A stranded wire, 1 mm thick over its nylon coat, holds up the balance piston of a measuring machine's ram and pulls with up to 40 N. Its top end comes up through a 4 mm hole into a round well, 12 mm wide and 8 mm deep, in a fixed arm, and a flat cover closes the well. This part ends the wire there. It must not pull through, and it has to let the wire find the ram's axis, which may be 1 mm off the well's centre. It is fitted once, in assembly, to a wire already threaded through the arm; 300 a year.

The wire is already through the arm, so its end has to be made in place. A ferrule crimped on the wire does that with a hand tool. Brass C260 is soft enough to crimp without cracking, though leaded brass would turn more easily.

Below the crimped stem, 3 mm in diameter, is a flange 9.5 mm wide and 2 mm thick. In the 12 mm well it can shift by 1.25 mm each way, and it still covers the 4 mm hole at the limit. Under 40 N it presses on the arm with only 0.7 MPa. Friction may hold it once loaded, so it is best centred at low pressure.

The anchor is 7 mm high in the 8 mm well, so the cover keeps it in when the wire goes slack. Crimping lengthens the stem, and 2% of its 5 mm takes 0.1 mm of the 1 mm left; the stub of cut wire must stay under the other 0.9 mm. An anchor 7.9 mm high would have only 0.1 mm left, and 2% of its 5.9 mm stem already uses that up, before any stub; the cover would then pinch the anchor and stop it shifting. A 1.2 mm bore runs right through for the wire. A 1 mm bore would leave no play on a wire 1 mm thick over its coat, so the ferrule couldn't be threaded on; the crimp closes the 0.2 mm.

CAD program (CadQuery, mm):

```python
"""Wire anchor. A ferrule that is crimped on the wire; the well's cover shuts it in."""

import cadquery as cq

ANCHOR_WELL = 8
WIRE_D = 1
WIRE_PLAY = 0.2  # lets the ferrule be threaded on; the crimp closes it

ANCHOR_L = ANCHOR_WELL - 1  # leaves room for the stem's growth in crimping and the wire's stub
ANCHOR_PROFILE = [(0, 0), (4.75, 0), (4.75, 2), (1.5, 2), (1.5, ANCHOR_L - 0.3), (1.2, ANCHOR_L), (0, ANCHOR_L)]

anchor = (
    cq.Workplane("XZ")
    .polyline(ANCHOR_PROFILE)
    .close()
    .revolve(360, (0, 0), (0, 1))
    .cut(cq.Workplane("XY").circle((WIRE_D + WIRE_PLAY) / 2).extrude(ANCHOR_L))
)

result = anchor
```
